Cushion the steel nose that stops a robot's base from turning too far. The nose is 6 mm wide, 10 mm deep and 8 mm high from its root, and a 10 mm round pin, moving on a 60 mm radius, strikes it from either side. The pin covers the nose from 0.8 mm above the root to its top. The pin must not touch before the robot has turned 170° from the opposite point, either way, and the moving shoulder passes 10.5 mm above the root. The drive can press with 1.6 kN. Oil and coolant splash the place, and a worn cushion should be cheap to renew. We use 3,000 a year.

Both sides are struck, so one channel over the nose protects both and can't be fitted the wrong way round. I cut it 10 mm long from extruded polyurethane channel, which stands oil and abrasion; a mould would gain nothing on so plain a section. It must be the polyether kind, as the water in coolant slowly breaks down the polyester kind.

The wall is 1.5 mm. The pin then touches when the centres are 5 + 3 + 1.5 = 9.5 mm apart, which is 170.9° on a 60 mm radius. A wall of 2.4 mm would already touch at 170°.

Even when it has sunk in by the full 1.5 mm, the round pin touches a strip only 7.1 mm wide and 7.2 mm high, so 1.6 kN means at least 31 MPa. That squeezes the pad hard, but the steel behind it carries the load. The top is 1.5 mm thick as well and stays 1 mm below the shoulder. The legs end 0.3 mm above the nose's root, and the channel is glued on, so it can be scraped off and replaced.

The model, in CadQuery:

```python
"""Stop pad. A length of polyurethane channel, glued over the steel nose.
x runs across the nose, y up and z along its depth; the nose's root is at y = 155."""

import cadquery as cq

BASE_TOP = 155
BLOCK_THICK = 10
BLOCK_NOSE = 6
BLOCK_TOP = 163
PAD_THICK = 1.5
PAD_SIDE = [(BLOCK_NOSE / 2, BLOCK_TOP), (BLOCK_NOSE / 2, BASE_TOP + 0.3), (BLOCK_NOSE / 2 + PAD_THICK, BASE_TOP + 0.3), (BLOCK_NOSE / 2 + PAD_THICK, BLOCK_TOP + PAD_THICK)]
PAD_SECTION = PAD_SIDE + [(-y, z) for y, z in PAD_SIDE[::-1]]

result = cq.Workplane("XY").polyline(PAD_SECTION).close().extrude(BLOCK_THICK)
```
